Each shelf in our incubator slides in two channel runners, and each runner hangs on two hooks, 300 mm apart. Design the hook. Users must be able to unhook a runner by hand once the shelf is out, but it mustn't come loose while the shelf is in.

Measure from the rail's front face and from the lower edge of the slot that the hook enters. The rail is 1 mm sheet with slots 2 mm wide and 14 high, 16 mm of metal between them, and a hollow 8 mm deep behind. The runner is a stainless channel, 10 × 10 mm, welded to its two hooks. Its back stands 6 mm in front of the rail and its underside 15 mm below the slot's edge.

With a shelf that bears 150 N drawn 160 mm out, a front hook carries 84 N, 12 mm in front of the rail, and a rear hook is lifted by about 2 N. Runners and hooks go through the autoclave together. We use 12,000 hooks a year.

The hook must resist lifting and pulling, yet let go when swung. Its neck is 13.5 mm high in the 14 mm slot, so a drawn shelf can lift it only 0.5 mm. Behind the rail a 3 mm wide toe stands 5 mm above the neck and stops a straight pull. Swinging the runner up frees it, and a shelf in the runner bars that swing.

A 10 mm ledge carries the runner. The body goes on below it and bears on the next slot's upper edge. From there to the toe is about 32 mm, so the toe pulls with 84 × 12.5 ÷ 32 = 33 N.

The weakest section is the 6 mm wide body at the ledge: (84 × 9 − 33 × 1) ÷ (1.5 × 6²/6) + 84 ÷ 9 = 90 MPa. Stainless 304 bears that and the autoclave.

The shape is flat, 1.5 mm thick, to enter the 2 mm slot. At 12,000 a year, blanking from strip pays for its die.

The part in build123d (millimetres):

```python
"""Shelf clip. Its neck fills a slot, so that it can't lift, and its toe stands up behind the rail. It only swings out.

x runs forward from the rail's front face, and y up from the runner's underside, 15 mm below the slot's lower edge."""

from build123d import *

T = 1
NOTCH = (2, 14)
CLIP_T = 1.5
CLIP_NECK = 6
CLIP_SEAT = 15
RUNNER = 10

toe, top = -T - 0.3, CLIP_SEAT + NOTCH[1] - 0.5
with BuildPart() as part:
    with BuildSketch():
        Polygon((0, CLIP_SEAT), (0, -10), (4, -10), (CLIP_NECK + RUNNER, -3), (CLIP_NECK + RUNNER, 0), (CLIP_NECK, 0), (CLIP_NECK, top - 7), (1, top),
                (toe, top), (toe, top + 5), (toe - 3, top + 5), (toe - 3, CLIP_SEAT + 0.8), (-T, CLIP_SEAT), align=None)
    extrude(amount=CLIP_T / 2, both=True)

result = part.part
```
